Egg and splashes should be kept off the screws and the tool face behind a robot's egg gripper, and a flat shield between the gripper's cage and its adapter is to do that. The cage is 53 mm square, the adapter is a disc 60 mm across whose centre lies 11 mm to one side, the tool face behind it is 63 mm across on the same centre, and four M4 × 16 screws in a 12 mm square, centred on the cage, pass through the cage's 4 mm floor and the shield into the adapter, where they need at least 6 mm of thread. Staff wipe it by hand every day, and 4,000 are needed a year.

A flat plate with four holes is laser work. I cut it from 5052-H32 sheet, which resists kitchen moisture well, and anodise it.

It is 64 × 75 mm. On three sides it stands out 5.5 mm past the cage and catches what runs down there. The fourth side is longer, because the adapter is set to one side: a 64 mm square would leave a strip of that disc, up to 9 mm wide, uncovered with the edges of two of its screw heads, which would stand out by 1.7 mm. The tool face reaches 11 + 31.5 = 42.5 mm from the cage's centre and such a square only 32 mm, so that side is 11 mm longer and ends at 43 mm, 0.5 mm past the tool face. The holes are centred 32 mm from the other three edges, and the long end must go over the adapter.

Sheet of 4.76 mm gives the cage a stiff, flat seat. It leaves the screws 16 − 4 − 4.76 = 7.2 mm of thread, above the 6 mm asked. The holes are 4.8 mm wide, because the plate has nothing to locate.

Corners have a 2 mm radius, and tumbling takes the edge off for the hand that wipes it.

The part in CadQuery (millimetres):

```python
"""Guard plate."""

import cadquery as cq

GUARD_W, GUARD_T, GUARD_CORNER, GUARD_HOLE = 64, 4.76, 2, 4.8
CAGE_SCREWS = 12
GRIP_OFFSET = 11  # from the cage's centre to the adapter's, along y

result = (
    cq.Workplane("XY")
    .center(0, GRIP_OFFSET / 2)  # longer on the adapter's side, to cover the tool face
    .rect(GUARD_W, GUARD_W + GRIP_OFFSET)
    .extrude(GUARD_T)
    .edges("|Z")
    .fillet(GUARD_CORNER)
    .cut(
        cq.Workplane("XY")
        .rarray(CAGE_SCREWS, CAGE_SCREWS, 2, 2)
        .circle(GUARD_HOLE / 2)
        .extrude(GUARD_T)
    )
)
```
